We need the block that carries one folding arm of an 18 L spraying drone. It stands between two frame plates 75 mm apart.

Datum: on the lower plate under the arm's axis, x outward along the arm, y to the rear, z up. The axis passes z = 38.1 at x = 0 and rises outward by 2°. Square to it, 24 mm inboard, sits the arm's fork, held by four M5 screws at ±20 mm both ways. Leads of up to 19 mm bundle diameter run inward along the axis.

M4 screws come through the plates:
- above, at x = -43 and -68, y = ±25;
- below, at (-43, -25), (-68, -25), (-67.5, 7.5) and (-44.4, 19.3).

Keep outboard of x = -84 and within y = ±33, as two of the frame's channels end just beyond. The rotor lifts 240 N at x = 440. Spray mist gets in. 1,000 a year, and as many mirrored ones for the left.

The fork face sees 240 N x 464 mm = 111 N m. Shared by two screws above and two below, 40 mm apart, that is 1.4 kN a screw, so the wall they thread into is the thickest, at 6 mm.

The section is the same all the way across the arm, which suits a hollow 6061-T6 extrusion sawn to 64 mm. The left mount uses the same profile with other holes. The flanges are 5 mm thick to hold M4 threads. The back web has no threads and is 2 mm.

The front wall is drawn 2° off upright in the die, so the fork sits square to the arm without milling. A 25 mm hole through front and back passes the leads, with room for a grommet at the back. A 28 mm window in each flange saves weight and stays clear of the screws. Jig drilling, tapping and anodising finish it.

The model, in build123d:

```python
"""Front right mount."""

import math
from collections import namedtuple
from functools import cache
from build123d import *

Arm = namedtuple("Arm", "name pod sweep rise length cant fold mount")
FRONT = Arm("Front", (590, -546, 593), -27, 2, 440, 0, 97, -80)
REAR = Arm("Rear", (498, 556, 677), 52, 5, 480, 12, 120, -112)  # canted so that it folds over the front arm
SIDES = (1, -1)
FORK_WEB = 5
FORK_ROOT = -19
FORK_SCREWS = [(y, z) for y in (-20, 20) for z in (-20, 20)]
CABLE_HOLE = 25
PLATE, LOWER_BOTTOM, FRAME_GAP = 1.5, 538, 75
LOWER_TOP = LOWER_BOTTOM + PLATE
UPPER_BOTTOM = LOWER_TOP + FRAME_GAP
MOUNT_W, MOUNT_FACE_WALL, MOUNT_FLANGE, MOUNT_WEB, MOUNT_FILLET, MOUNT_SCREW_Y = 64, 6, 5, 2, 1.5, 25
MOUNT_WINDOW, MOUNT_WINDOW_X = 28, -49  # a lightening hole in each flange
TOWER_TOP, TOWER_FOOT, TOWER_WEB, TOWER_TIE = 126, 3, 2.5, 3  # the rear mounts' face rises above the upper plate, and a slanting web backs its top
TOWER_SHELF, TOWER_SCREW_X, TOWER_ENTRY_Z = -93, (-76, -87), 101  # the upper plate lies on a shelf behind that web, and the cables pass through it
SPLASH = [(188, 85.5, 681), (182.2, 107.6, 681), (121.5, 155, 724), (121.5, 259.5, 703)]
SPLASH_FEET = {1: 27, 2: 48}
SPLASH_GAUGE = 8
SKID_X = 314
SKID_Z = 47
SPLAY = 18
Leg = namedtuple("Leg", "y rake")
FRONT_LEG, REAR_LEG = Leg(-283, 0), Leg(160, 8)
SOCKET_SCREW = (13, 26)
Y = Vector(0, 1, 0)
Z = Vector(0, 0, 1)
CUT = Mode.SUBTRACT
PITCH = {3: 0.5, 4: 0.7, 5: 0.8, 6: 1, 8: 1.25, 10: 1.5, 12: 1.75}
Drill = namedtuple("Drill", "at along d depth tap thread ream sink", defaults=(0, 0, 0, 0))


def sin(angle):
    return math.sin(math.radians(angle))


def cos(angle):
    return math.cos(math.radians(angle))


def tan(angle):
    return math.tan(math.radians(angle))


def point(place, x=0, y=0, z=0):
    return (place * Pos(x, y, z)).position


def way(place, x=0, y=0, z=1):
    return point(place, x, y, z) - place.position


def facing(at, z, x=None):
    """A place at a point, with its z along a direction."""
    return Plane(Vector(at), x_dir=x, z_dir=Vector(z)).location


def flipped(v, side):
    v = Vector(v)
    return Vector(side * v.X, v.Y, v.Z)


def grown(outline, by):
    """A closed outline with every side moved outward."""
    turn = math.copysign(1, sum(a[0] * b[1] - a[1] * b[0] for a, b in zip(outline, outline[1:] + outline[:1])))
    moved = []
    for before, here, after in zip(outline[-1:] + outline[:-1], outline, outline[1:] + outline[:1]):
        n, m = ((Vector(b) - Vector(a)).normalized().cross(Z) * turn for a, b in ((before, here), (here, after)))
        moved.append(tuple(Vector(here) + (n + m) * (by / (1 + n.dot(m))))[:2])
    return moved


def turned(profile):
    """A solid of revolution about z from its half section (radius, z)."""
    with BuildPart() as part:
        with BuildSketch(Plane.XZ):
            Polygon(*grown(list(profile), 0), align=None)
        revolve(axis=Axis.Z)
    return part.part


def tapped(at, along, size, thread, depth=None):
    return Drill(Vector(at), Vector(along), round(size - PITCH[size], 1), depth or thread + 3 * PITCH[size], size, thread)


def tapped_through(at, along, size, thickness):
    return tapped(at, along, size, thickness + 2 * PITCH[size], thickness + 4 * PITCH[size])


def drilled(holes):
    """What a list of drilled, reamed and tapped holes takes away, with the drill's point."""
    cuts = []
    for hole in holes:
        r, lead = (hole.ream or hole.d) / 2, 1
        thread = [(hole.tap / 2, -lead), (hole.tap / 2, hole.thread), (r, hole.thread)] if hole.tap else [(r, -lead)]
        if hole.sink:
            thread = [(hole.sink / 2 + lead, -lead), (r, hole.sink / 2 - r)]
        cuts.append(facing(hole.at, hole.along) * turned([(0, -lead), *thread, (r, hole.depth), (0, hole.depth + 0.6 * r)]))
    return cuts


def arm_frame(arm, side):
    """On the tube's axis at the sleeve's inner end, x outward."""
    return Pos(flipped(arm.pod, side)) * Rot(0, 0, arm.sweep if side > 0 else 180 - arm.sweep) * Rot(0, -arm.rise, 0) * Pos(-arm.length, 0, 0)


def hand(arm, side):
    """1 where the fold bolt stands on the -y side of the arm's frame."""
    return side if arm is REAR else -side


def hinge_frame(arm, side):
    return arm_frame(arm, side) * Rot(-arm.cant if hand(arm, side) > 0 else 180 + arm.cant, 0, 0)


def mount_frame(arm, side):
    root = arm_frame(arm, side).position
    return Pos(root.X, root.Y, LOWER_TOP) * Rot(0, 0, arm.sweep if side > 0 else 180 - arm.sweep)


def mount_face(arm, z):
    """x of the mount's outer face at a height above the lower plate."""
    return (FORK_ROOT - FORK_WEB) / cos(arm.rise) - (z + LOWER_TOP - arm_frame(arm, 1).position.Z) * tan(arm.rise)


def tower_web(z, inward=0.0):
    """x and z of a point on the rear mount's slanting web, or so far under its outer face."""
    lean = (mount_face(REAR, TOWER_TOP) - MOUNT_FACE_WALL - REAR.mount) / (TOWER_TOP - MOUNT_FLANGE)
    return (REAR.mount + lean * (z - MOUNT_FLANGE) + inward * math.hypot(1, lean), z)


def on_tower_web(z):
    """In the mount's frame, z out of the web."""
    (x, _), (top, _) = tower_web(z), tower_web(z + 1)
    return facing((x, 0, z), (-1, 0, top - x), Y)


def mount_screws(arm, side, top):
    """Points in the aircraft's frame. Two of each leg socket's screws go into the mount as well."""
    if arm is FRONT:
        spots = [(x, s * MOUNT_SCREW_Y) for x in (-43, -68) for s in (SIDES if top else (-side,))]
    else:
        spots = [(x, s * MOUNT_SCREW_Y) for x in (TOWER_SCREW_X if top else (-32, -58)) for s in SIDES]
    return [point(mount_frame(arm, side), x, y, FRAME_GAP * top) for x, y in spots]


def shared_screws(arm, side):
    return socket_screws(FRONT_LEG, side)[:2] if arm is FRONT else socket_screws(REAR_LEG, side)[2:]


@cache
def mount_profile(arm):
    """The extrusion, in x and z: a box at the front; at the rear three triangles, which meet where the upper plate is screwed on."""
    back, roof = arm.mount, FRAME_GAP - MOUNT_FLANGE
    face = lambda z, inward=0: (mount_face(arm, z) - inward / cos(arm.rise), z)
    if arm is FRONT:
        outline, inside_corners = [(back, FRAME_GAP), (back, 0), face(0), face(FRAME_GAP)], []
        hollows = [[(back + MOUNT_WEB, roof), (back + MOUNT_WEB, MOUNT_FLANGE), face(MOUNT_FLANGE, MOUNT_FACE_WALL), face(roof, MOUNT_FACE_WALL)]]
    else:
        tie, inside_corners = FRAME_GAP - TOWER_TIE, [tower_web(FRAME_GAP), tower_web(roof)]
        outline = [(back, MOUNT_FLANGE), (back, 0), face(0), face(TOWER_TOP), tower_web(TOWER_TOP), inside_corners[0], (TOWER_SHELF, FRAME_GAP), (TOWER_SHELF, roof), inside_corners[1]]
        under_web = lambda z: Vector(tower_web(z, TOWER_WEB))
        apex = Axis(under_web(0), under_web(1) - under_web(0)).intersect(Plane(Vector(face(0, MOUNT_FACE_WALL)), z_dir=(cos(arm.rise), sin(arm.rise), 0)))
        hollows = [[tower_web(tie, MOUNT_WEB), tower_web(MOUNT_FLANGE, MOUNT_WEB), face(MOUNT_FLANGE, TOWER_FOOT), face(tie - 20, TOWER_FOOT), face(tie - 8, MOUNT_FACE_WALL), face(tie, MOUNT_FACE_WALL)],
                   [tower_web(FRAME_GAP, TOWER_WEB), face(FRAME_GAP, MOUNT_FACE_WALL), (apex.X, apex.Y)]]
    with BuildSketch() as rooms:
        for hollow in hollows:
            Polygon(*grown(hollow, 0), align=None)
        if arm is REAR:
            with BuildLine():
                Line(tower_web(FRAME_GAP, TOWER_WEB / 2), face(0))
            trace(line_width=MOUNT_WEB, mode=CUT)
        fillet(rooms.vertices(), MOUNT_FILLET)
    with BuildSketch() as profile:
        Polygon(*grown(outline, 0), align=None)
        for corner in inside_corners:
            fillet(profile.vertices().sort_by_distance(corner)[0], MOUNT_FILLET)
        add(rooms.sketch, mode=CUT)
    return profile.sketch


def mount_holes(arm, side):
    local = mount_frame(arm, side).inverse()
    hinge, inward = local * hinge_frame(arm, side), way(local * arm_frame(arm, side), -1, 0, 0)
    below = mount_screws(arm, side, False) + [Vector(p.X, p.Y, LOWER_TOP) for p in shared_screws(arm, side)]
    face, wall = FORK_ROOT - FORK_WEB, MOUNT_FACE_WALL
    windows = [Drill(Vector(MOUNT_WINDOW_X, 0, 0), Z, MOUNT_WINDOW, MOUNT_FLANGE + 2)]
    if arm is FRONT:
        passage = [Drill(point(hinge, face), inward, CABLE_HOLE, round(face - arm.mount + 3))]
        windows.append(Drill(Vector(MOUNT_WINDOW_X, 0, FRAME_GAP), -Z, MOUNT_WINDOW, MOUNT_FLANGE + 2))
    else:
        entry, web = on_tower_web(TOWER_ENTRY_Z), on_tower_web(FRAME_GAP / 2)
        passage = [Drill(point(hinge, face), inward, CABLE_HOLE, wall + 1), Drill(entry.position, -way(entry), CABLE_HOLE, TOWER_WEB + 1)]
        windows += [Drill(web.position, -way(web), MOUNT_WINDOW, MOUNT_WEB + 1), Drill(Vector(mount_face(arm, FRAME_GAP / 2), 0, FRAME_GAP / 2), inward, MOUNT_WINDOW, TOWER_FOOT + 0.5)]
    above = mount_screws(arm, side, True) + [flipped((*splash_screw(1), UPPER_BOTTOM), side)] * (arm is REAR)
    return [*passage, *windows, *(tapped_through(point(hinge, face, y, z), inward, 5, wall) for y, z in FORK_SCREWS),
            *(tapped_through(point(local, *p), Z, 4, MOUNT_FLANGE) for p in below),
            *(tapped_through(point(local, *p), -Z, 4, MOUNT_FLANGE) for p in above)]


@cache
def make_arm_mount(arm, side):
    """Stands between the plates and carries the fork."""
    with BuildPart() as mount:
        with BuildSketch(Plane.XZ):
            add(mount_profile(arm))
        extrude(amount=MOUNT_W / 2, both=True)
        add(drilled(mount_holes(arm, side)), mode=CUT)
    return mount.part


def leg_way(leg, side):
    """Up the leg; both legs of a side and their skid lie in one plane."""
    return Vector(-side * sin(SPLAY) * cos(leg.rake), -sin(leg.rake), cos(SPLAY) * cos(leg.rake))


def on_leg(leg, side, z):
    up = leg_way(leg, side)
    return Vector(side * SKID_X, leg.y, SKID_Z) + up * ((z - SKID_Z) / up.Z)


def socket_frame(leg, side):
    """Under the lower plate, x the way the leg leans out."""
    up = leg_way(leg, side)
    return facing(on_leg(leg, side, LOWER_BOTTOM), Z, (-up.X, -up.Y, 0))


def socket_screws(leg, side):
    return sorted((point(socket_frame(leg, side), a * SOCKET_SCREW[0], b * SOCKET_SCREW[1]) for a in SIDES for b in SIDES), key=lambda p: round(p.Y))


def splash_leg(k):
    """The middle plane of one leg of the right splash wall, at floor level: x along it, y up, z outward; and its length."""
    start, end = (Vector(corner[:2]) for corner in SPLASH[k:k + 2])
    return Plane(start, end - start, (end - start).cross(Z)), (end - start).length


def splash_screw(k):
    return tuple(splash_leg(k)[0].from_local_coords((SPLASH_FEET[k], 0, -SPLASH_GAUGE)))[:2]


result = make_arm_mount(FRONT, 1)
```
